A robot's three front cameras sit on a small bracket that must be carried by the electronics drawer behind it, never by the skirt in front, which gets knocked. Taking the drawer's front face and the floor as datums, the drawer offers two 4.5 mm holes on its centre line at heights of 70 and 125 mm; the bracket's back leans toward the drawer by 7° at the top, with two 4.5 mm holes 66.6 mm out at a height of 70.8 and 60.0 mm out at 124.4. Cameras, bracket and leads weigh about 0.3 kg, shocks reach 3 g, the cameras must keep their aim, and 300 are needed a year.

Two faces, one upright and one leaning by 7°, have to be joined stiffly on the centre line. A single upright plate does that: the laser cuts the lean into its front edge, so nothing has to be folded or set to an angle.

I take 9.53 mm aluminium 5052-H32. The thickness is there for the screws, as M4 threads go straight into the edges and keep 2.8 mm of metal on each side. They are 16 mm deep, more than a 12 mm screw uses.

The load is small, 0.3 kg x 3 g = 9 N at 67 mm, and the plate's own sideways bend is a few thousandths of a millimetre. The front edge runs 10 mm past each screw, which gives the bracket a long seat. Black anodising keeps stray light off the lenses.

CAD program (FreeCAD, mm):

```python
"""Camera post. Carries the cameras on the front of the control drawer, clear of the skirt.

Drawn lying on its side: X runs from the cameras back to the drawer, whose front face is at X = -582,
Y is the height above the floor, and Z is the plate's thickness.
"""

import math
import FreeCAD as App
import Part
from FreeCAD import Vector

SKIN = 1.9
PLATE = 9.53
LENGTH = 1350
END_Y = LENGTH / 2
RECESS_LOW = 50
RECESS_DEPTH = 15
RECESS_TILT = 7
CAMERA_MOUNTS, CAMERA_GAP, POST_SCREWS, POST_THREAD = (22, 76), 5, (70, 125), 16
TRAY_OUT = 582

RECESS = App.Placement(Vector(0, RECESS_DEPTH - END_Y, RECESS_LOW), App.Rotation(Vector(1, 0, 0), 90 - RECESS_TILT))

seats = [RECESS.multVec(Vector(0, y, -2 * SKIN - CAMERA_GAP)) for y in (CAMERA_MOUNTS[0] - 10, *CAMERA_MOUNTS, CAMERA_MOUNTS[1] + 10)]
low, *mounts, high = [(seat.y, seat.z) for seat in seats]

corners = [low, (-TRAY_OUT, low[1]), (-TRAY_OUT, high[1]), high, low]
outline = Part.makePolygon([Vector(x, y, 0) for x, y in corners])
post = Part.Face(outline).extrude(Vector(0, 0, PLATE))

lean = math.radians(RECESS_TILT)
holes = []
for places, way in (
    (mounts, Vector(math.cos(lean), -math.sin(lean), 0)),
    ([(-TRAY_OUT, z) for z in POST_SCREWS], Vector(-1, 0, 0)),
):
    for y, z in places:
        holes.append(Part.makeCylinder(4 / 2, POST_THREAD, Vector(y, z, PLATE / 2), way))  # M4
post = post.cut(holes)

result = post
Part.show(result)
```
